- The filter screen of a pool robot: water rises through it, dirt stays below.
- Must stop grains of 0.2 mm and larger while passing 1.33 l/s.
- It is held in a flat moulded plastic frame. From the robot's centre, x lengthwise, half the frame's window runs through (190, 93), (66, 93), (23, 76), (-45, 76), (-82, 93) and (-196, 93) mm; the other half mirrors it.
- The frame's rim is 14.5 mm wide outside that window, but only 5 mm at four notches, 33 mm long, at x = ±165. Bars 6 mm wide cross it at x = 64 and x = -79, and one runs along the middle.
- Chlorinated water; rinsed with a garden hose after each run.
- 20,000 a year.

Polyester cloth with 180 µm openings stops the 0.2 mm grain and stands pool water. The window less its bars is about 635 cm², so 1.33 l/s passes at only 21 mm/s and the cloth can clog a good deal before the flow suffers.

I cut it as one flat piece, not six: the bars are moulded across it, and there is one blank to lay in the mould. The outline follows the window 3.5 mm further out on every side. That lap is buried in the rim, which holds the cloth all round and leaves 11 mm of solid plastic beyond it, or 1.5 mm at the notches. Straight edges suit a steel-rule die.

CAD program (FreeCAD, mm):

```python
"""Mesh."""

import FreeCAD as App
import Part
from FreeCAD import Vector

BASIN = [(205, 108), (63, 108), (20, 90.6), (-42, 90.6), (-79, 108), (-211, 108)]  # the filter's room
MESH_Z = 59.3
MESH_T = 0.3
FILTER_RIM = 13


def inset(points, by):
    """A closed run of points, moved to its left by a wall."""
    moved = []
    for i, point in enumerate(points):
        ways = [point - points[i - 1], points[(i + 1) % len(points)] - point]
        first, second = (Vector(-way.y, way.x, 0) * (1 / way.Length) for way in ways)
        moved.append(point + (first + second) * (by / (1 + first.dot(second))))
    return moved


def flip_y(points):
    return [Vector(p.x, -p.y, p.z) for p in reversed(points)]


def plan(half, grow, z):
    """A plan that is alike on both sides, grown all round."""
    ring = [Vector(x, y, z) for x, y in half]
    ring += flip_y(ring)
    points = inset(ring, -grow)
    return Part.makePolygon(points + [points[0]])


def basin(grow, z):
    return Part.Face(plan(BASIN, grow, z))


mesh = basin(-FILTER_RIM + 1.5, MESH_Z).extrude(Vector(0, 0, MESH_T))

result = mesh
Part.show(result)
```
